- End cap of a leg's cylinder, and the joint where five ribs of a protective cage meet. Datum: its open edge, z = 0, outward positive.
- Cylinder: M28 x 0.5 up to z = 2.95, then a plain 27.17 mm nose up to z = 5.45.
- Guide bush: 18.55 mm outside, 2.8 mm long, pressed in from inside; its 21.2 mm flange seats at z = 3.7. A 16.45 mm shaft passes through.
- A return spring, 24.5 mm outside, bears at z = 5.5.
- Ribs: every 72°, tongues 6 mm wide and 2.15 thick, centred at z = 3.7, reaching in to 15.6 mm from the axis. A 2.7 mm hole at 18 mm takes an M2 x 6 screw.
- Loads: 2.9 kN sideways from the bush; about 3.1 kN outward when the leg hits its stop, and 0.9 kN inward on a fork when its rib is struck, both estimated.
- 24 yearly.

Side load and stop blow both go through a part only 7.5 mm high, so it is of 7075-T6, turned and then milled. The bush's lead-in and the seat's broken edge leave 2 mm of the bush's 2.8 mm in contact, so the seat bears 2,900 N / (18.5 x 2 mm) = 78 MPa. A 0.8 mm lip covers the bush's end, with a 16.8 mm hole that clears the shaft.

A 27.2 mm pilot centres the cap on the cylinder's nose, so the 2.4 mm of thread only holds it on. At 3.1 kN that thread shears at about 30 MPa.

Five lobes, 6.2 mm wide, carry the ribs, with scallops between them to save mass. Each is slotted 2.2 mm as a fork with a round root. The upper jaw has a 2.1 mm clearance hole and the lower is tapped M2, so the screw draws the fork shut on the tongue. A struck rib loads its fork to about 335 MPa, by estimate, against a yield near 500.

CAD program (build123d, mm):

```python
"""Cap."""

import math
from build123d import *

LOBES = 5
LOBE_STEP = 360 / LOBES
EDGE_BREAK = 0.3
M2 = 2
CAP_Z = 144
ROOF_Z = 149.5  # inside the cap; like CAP_Z, measured from the robot's centre
THREAD_D = 28
THREAD_RELIEF_D = 28.1
PILOT_D = 27.2
GUIDE_BOSS_H = 1.8  # inside the cap: it holds the bush and stiffens the roof
BUSH_SEAT_D = 18.5
BUSH_SEAT_L = 3
LIP_D = 16.8  # the cap's roof covers the bush, and clears the shaft
CENTRING_D = 21.2  # of boss and flange, inside the spring's outer end
CAP_H, CAP_FLAT_D, CAP_RIM_H, CAP_BLANK_D = 7.5, 23, 5.6, 43
CAP_DEPTH = ROOF_Z - CAP_Z
CAP_RELIEF_W = 1.3  # the barrel's thread ends in it
CAP_THREAD_L = CAP_DEPTH - GUIDE_BOSS_H - CAP_RELIEF_W
LOBE_X, LOBE_W, SCALLOP_R = 21, 6.2, 15
FORK_X, FORK_FLOOR, FORK_W = 16.3, 2.6, 2.2  # to the centre of its round root
RIB_SCREW_X = 18
RIB_SCREW_HOLE = 2.1
SPOT_D, SPOT_H = 4.4, 6
ON_FLOOR = (Align.CENTER, Align.CENTER, Align.MIN)


def polar(radius, angle):
    return radius * math.cos(math.radians(angle)), radius * math.sin(math.radians(angle))


def half_section(*corners):
    """The outline of a turned piece, as (radius, height) corners."""
    with BuildSketch(Plane.XZ) as section:
        with BuildLine():
            Polyline(*corners, close=True)
        make_face()
    return section.sketch


def cap_outline():
    """Five square-ended lobes with a scallop between each two."""
    reach, spread = math.hypot(LOBE_X, LOBE_W / 2), math.degrees(math.atan2(LOBE_W / 2, LOBE_X))
    with BuildSketch() as outline:
        with BuildLine():
            for k in range(LOBES):
                at = k * LOBE_STEP
                Line(polar(reach, at - spread), polar(reach, at + spread))
                ThreePointArc(polar(reach, at + spread), polar(SCALLOP_R, at + LOBE_STEP / 2), polar(reach, at + LOBE_STEP - spread))
        make_face()
    return outline.sketch


boss = CAP_DEPTH - GUIDE_BOSS_H
with BuildPart() as cap:
    revolve(half_section(
        (THREAD_D / 2 + EDGE_BREAK, 0), (CAP_BLANK_D / 2, 0), (CAP_BLANK_D / 2, CAP_RIM_H), (CAP_FLAT_D / 2, CAP_H),
        (LIP_D / 2, CAP_H), (LIP_D / 2, boss + BUSH_SEAT_L), (BUSH_SEAT_D / 2, boss + BUSH_SEAT_L),
        (BUSH_SEAT_D / 2, boss + EDGE_BREAK), (BUSH_SEAT_D / 2 + EDGE_BREAK, boss), (CENTRING_D / 2, boss),
        (CENTRING_D / 2, CAP_DEPTH), (PILOT_D / 2, CAP_DEPTH), (PILOT_D / 2, boss), (THREAD_RELIEF_D / 2, boss),
        (THREAD_RELIEF_D / 2, CAP_THREAD_L), (THREAD_D / 2, CAP_THREAD_L), (THREAD_D / 2, EDGE_BREAK)), Axis.Z)
    extrude(cap_outline(), amount=CAP_H, mode=Mode.INTERSECT)
    # each lobe is a fork for a rib's tongue
    with Locations((0, 0, FORK_FLOOR + FORK_W / 2)), PolarLocations(FORK_X, LOBES):
        Cylinder(FORK_W / 2, 3 * LOBE_W, rotation=(90, 0, 0), mode=Mode.SUBTRACT)
        Box(LOBE_X, 3 * LOBE_W, FORK_W, align=(Align.MIN, Align.CENTER, Align.CENTER), mode=Mode.SUBTRACT)
    with Locations((0, 0, SPOT_H)), PolarLocations(RIB_SCREW_X, LOBES):
        Cylinder(SPOT_D / 2, CAP_H, align=ON_FLOOR, mode=Mode.SUBTRACT)
        Hole(RIB_SCREW_HOLE / 2, SPOT_H - FORK_FLOOR - FORK_W / 2)
        Hole(M2 / 2, CAP_H)

result = cap.part
```
